A hand-cranked pasta machine needs a closed front above and before its front sheeting roller, to keep hands off it and lead dough toward the gap behind it.

Positions are from the roller's axis, forward and up.

- Roller: 24.8 mm across. The gap's middle lies 12.6 mm behind the axis.
- Side plates: 150 mm apart, 1.2 mm thick. Each has three 2.5 mm holes for this part, at (-4.6, 12.6), (4.5, 15.2) and (13.4, -17.6).
- Stay inside the plates' outline, which reaches 25.5 mm forward and 20.5 mm up.
- A scraper bar below the roller reaches 9.2 mm forward, between 16.6 and 18.1 mm down. Don't touch it.
- Hands rest on the part; there is no working load.
- Dough, flour and damp cloths touch it, and it is in full view.
- 100,000 a year.

The part is a skin with no working load, so thin sheet will do. I choose 0.5 mm stainless 430, cut and folded in a progressive die and then polished. It needs no plating where damp cloths wipe it.

Four flat legs with three bends of 1 mm inside radius follow the plates' outline. The top leg passes 0.7 mm above the roller and ends 8 mm behind its axis, 4.6 mm short of the gap's middle, so dough slides off it onto the roller. The front leg stands 23 mm forward. The last leg turns back under and stops 1.4 mm from the scraper bar.

Each end has three tabs, 2.4 mm wide and 1.5 mm long, with chamfered tips that find the holes. Their 2.45 mm diagonal fits the round 2.5 mm hole. Two tabs fix the top leg's angle; the third keeps the lower edge from springing.

The model, in CadQuery:

```python
"""Front guard.

X runs backward, Y up and Z along the roller, from midway between the side plates.
The roller's axis is at X -26.5, Y 85.
"""

from math import atan2, cos, degrees, radians, sin, sqrt
import cadquery as cq


def polar(start, length, angle):
    return start[0] + length * cos(radians(angle)), start[1] + length * sin(radians(angle))


WIDTH = 150
SIDE = WIDTH / 2
TAB_HOLE = 2.5
TAB_FIT = -0.05
TAB_L = 1.5
TAB_LEAD = 0.6
FRONT_GUARD = dict(line=[(-18.5, 96.6), (-34.8, 101.3), (-49.3, 90.5), (-49.3, 72), (-37, 66)], t=0.5, r=1,
                   tabs=[(0, 3.5), (0, 13), (3, 10.5)])


def directions(line):
    """The direction of each leg, in degrees."""
    return [degrees(atan2(b[1] - a[1], b[0] - a[0])) for a, b in zip(line, line[1:])]


def beside(line, distance):
    """The line moved to its left, with sharp corners."""
    ways = directions(line)
    corners = [
        polar(point, distance / cos(radians((b - a) / 2)), (a + b) / 2 + 90)
        for point, a, b in zip(line[1:], ways, ways[1:])
    ]
    return [polar(line[0], distance, ways[0] + 90), *corners, polar(line[-1], distance, ways[-1] + 90)]


def folded_strip(line, t, r, **_):
    """A folded strip, all of whose folds turn left."""
    inner, outer = beside(line, t / 2), beside(line, -t / 2)
    body = cq.Workplane("XY").polyline(inner + outer[::-1]).close().extrude(SIDE, both=True)
    for corners, radius in ((inner[1:-1], r), (outer[1:-1], r + t)):
        for x, y in corners:
            body = body.edges(cq.selectors.NearestToPointSelector((x, y, 0))).fillet(radius)
    return body


def tab_places(line, tabs, **_):
    """Centre and direction of each end tab."""
    ways = directions(line)
    return [cq.Location((*polar(line[leg], along, ways[leg]), 0), (0, 0, 1), ways[leg]) for leg, along in tabs]


def tab_width(t, hole=TAB_HOLE, fit=TAB_FIT, **_):
    """A tab's diagonal is its hole's diameter plus the fit."""
    return sqrt((hole + fit) ** 2 - t ** 2)


strip = FRONT_GUARD

tab = (
    cq.Workplane("XY")
    .box(tab_width(**strip), strip["t"], WIDTH + 2 * TAB_L)
    .edges("|Y")
    .chamfer(TAB_LEAD)
)
piece = folded_strip(**strip)
for place in tab_places(**strip):
    piece = piece.union(cq.Workplane(obj=tab.val().moved(place)))

result = piece
```
